Oil vapour that leaves the last jet of a diffusion pump must condense on a cooled upright wall and run back to the boiler; this part is that wall. With the axis of the horizontal inlet arm as datum, a floor closes it 18 mm below and a lid 137 mm above, both made to suit its diameter; the arm is 27.9 mm outside with a wall of about 2 mm and ends 32 mm from the upright axis, two turns of 10 mm water tube lie round the outside between 38 and 127 mm up, and a cup 58 mm across hangs inside from the lid with gas passing round it. The inside sees vacuum and hot oil, the arm carries everything, the backing port takes an accidental sideways push of 100 N at 164 mm above the datum, and 300 are needed a year.

The wall must hold vacuum, take welds and carry a brazed water tube, so I saw it from welded stainless 304 tube, 76 × 2 mm and 155 mm long.

The corner of the arm's end lies √(32² + 13.95²) = 34.9 mm from the upright axis. A bore radius of 36 mm lets the whole rim stand inside, where it can be welded before the ends go on. It also leaves 7 mm round the hanging cup for the gas.

The arm's hole is 28 mm, 0.05 mm a side larger than the arm, and centred 18 mm above the lower edge. The tube's seam runs opposite, so the hole does not cut it. It is dressed to a flat 0.1 mm deep, which lets the water tube lie close.

The 2 mm wall matches the arm's at their weld. Vacuum would buckle even an endless tube only at 2 × 193,000/0.91 × (2/74)³ = 8.4 MPa, against 0.1 MPa. The wall's strength round the arm's hole under the push is to be tested.

CAD program (OpenSCAD, mm):

```openscad
// Condenser can. The tube's dressed seam runs down the front (-Y), opposite the arm.
// The tube's lower edge is at z = 0, 18 mm below the arm's axis; a name in _Z is a height over the ground under the pump.

$fn = 192;

CAN_R = 38;
CAN_WALL = 2;
CAN_Z = 149;
CAN_TOP_Z = 310;
END_T = 3;
SEAM_FLAT = 0.1;
ARM_Z = 170;
ARM_R = 14;
HOLE_DEPTH = 10;

can_length = CAN_TOP_Z - CAN_Z - 2 * END_T;
eps = 0.01;


// A place at r from the axis, with its own z pointing outward and its y up.
module radial(angle, r, z) {
    rotate([0, 0, angle])
        translate([0, -r, z])
            rotate([90, 0, 0])
                children();
}


module make_tube(outer_r, inner_r, length) {
    linear_extrude(length)
        difference() {
            circle(outer_r);
            circle(inner_r);
        }
}


difference() {
    make_tube(CAN_R, CAN_R - CAN_WALL, can_length);

    radial(180, CAN_R, ARM_Z - CAN_Z - END_T)
        cylinder(r = ARM_R, h = 2 * HOLE_DEPTH, center = true);

    // Seam flat
    translate([-CAN_R, -CAN_R - 1, -eps])
        cube([2 * CAN_R, 1 + SEAM_FLAT, can_length + 2 * eps]);
}
```
